The steel lid of a chiller's tank can be at 15 °C and must not sweat. This board covers most of it; a second board covers the strip left of the pipes.

Positions are x (right) and y (rearward) from the lid's centre, in mm:

- Bolt heads, 10 across flats: rows at x ±150 and y ±210.
- Cable-tie mounts, 19 square: seven, stuck to the lid in the same rows.
- Pump plate, 175 across: (45, 100). Heater flange, 130 across, its top 10 above the lid: (65, -115). Both are fitted later, from above.
- Level switch, M10: (112, -15).
- Pipes rising from the lid: 19.05 across at (-46, 160), 15.88 at (-88, -8), 9.52 at (-88, 32). They are already brazed, so the board must come in from the right.
- A bracket and a thin tube run forward from the heater flange, between x 64 and 81 and down to 3 above the lid. They lift out with the heater.

400 a year.

The pipes can't be threaded through a board once they are brazed. The board's left edge therefore runs through the middle of all three, with half a hole at each, and it slides in from the right without a slit.

That edge lies at x -88 for two pipes and steps to -46 for the third. The step is at y 135. Further forward, an edge at -46 would leave only 1.5 mm beside the pump's opening; here the corner keeps 8 mm.

The openings are 4 mm larger than what passes them, so pump and heater can be lowered in without tearing the foam. A notch 26 mm wide, from the front edge to the heater's opening, lets the bracket and thin tube lift out with the heater. The outer edges stop at x 140 and y ±200, about 4 mm from the bolt heads. The lid runs on to x ±160 and y ±220, so the boards leave a band 20 mm wide all round, the lid's edge, 8 mm high, and the floor of the notch. Bare steel there, at 15 °C, would sweat in a room at 25 °C once the humidity passes 54%.

Self-adhesive closed-cell tape therefore belongs to the set. Round the edge it is 6 mm thick and 11 mm wide, and laps 3 mm over the gasket below. Over the band it is 6 mm thick and 26 mm wide, so that it also covers the top of the edge's tape. It is punched 13 mm wide for the bolt heads, which are 4 mm high and would hold it off the lid. A patch 20 mm square and 3 mm thick closes each hole, and peels off to reach the bolt. A piece 3 mm thick lies in the notch, under the bracket, and goes in before the heater. Over the band, bracket and thin tube are at least 7 mm up, clear of the tape. Even 3 mm of tape, at 0.036 W/mK and with 8 W/m²K to the air, brings the surface to 19 °C, which stays dry up to 69%.

The cables' designer is asked to put the seven cable-tie mounts on top of the tape, 6 mm higher, with contact adhesive; gaps left for them would sweat. The front cable then passes about 2 mm under the bracket. The tape is cut from the roll, so the model holds only the foam board.

The board is closed-cell foam, which damp air can't soak, 10 mm thick and level with the heater flange. It is flat, and a laser cuts its outline without a die.

The model, in CadQuery:

```python
"""Lid insulation."""

import cadquery as cq

M10 = (10, 1.5)
PIPE = (19.05, 1.2, 38)
SUCTION = (15.88, 1, 32)
LIQUID = (9.52, 0.8, 24)
TANK_X = 140
TANK_YS = (420, 820)
LID_FOAM = 10
LID_FOAM_STEP, LID_FOAM_NOTCH = 755, (-5, 21)  # y, from the machine's front, where the board's left edge steps across; and the sides of the notch for bracket and thin tube, from the heater's middle
TANK_Y = sum(TANK_YS) / 2
TANK_L = TANK_YS[1] - TANK_YS[0]
TANK_FLOAT = (112, 605)
EX_PORTS = 42
REF_X = -88  # x of the two left-hand pipes
RETURN_X = REF_X + EX_PORTS
SUCTION_Y = 612
INJECT_Y = 652
RETURN_Y = 780
HEATER = (65, 505)
HEATER_FLANGE = 130
PUMP = (45, 720)
PUMP_PLATE = 175

LID_PIPES = [(PIPE, (RETURN_X, RETURN_Y)), (SUCTION, (REF_X, SUCTION_Y)), (LIQUID, (REF_X, INJECT_Y))]


def on_lid(spot):
    return spot[0], spot[1] - TANK_Y


step, end = LID_FOAM_STEP - TANK_Y, TANK_L / 2
notch_start, notch_end = (HEATER[0] + x for x in LID_FOAM_NOTCH)
heater_y = HEATER[1] - TANK_Y

# Tape covers what the boards leave bare: the band round them, the lid's edge and the notch's floor
foam = (
    cq.Workplane("XY")
    .polyline([
        (REF_X, -end),
        (notch_start, -end),
        (notch_start, heater_y),
        (notch_end, heater_y),
        (notch_end, -end),
        (TANK_X, -end),
        (TANK_X, end),
        (RETURN_X, end),
        (RETURN_X, step),
        (REF_X, step),
    ])
    .close()
    .extrude(LID_FOAM)
)

for d, spot in ((PUMP_PLATE, PUMP), (HEATER_FLANGE, HEATER), (M10[0], TANK_FLOAT), *((stock[0], spot) for stock, spot in LID_PIPES)):
    foam = foam.cut(cq.Workplane("XY").moveTo(*on_lid(spot)).circle((d + 4) / 2).extrude(LID_FOAM))

result = foam
```
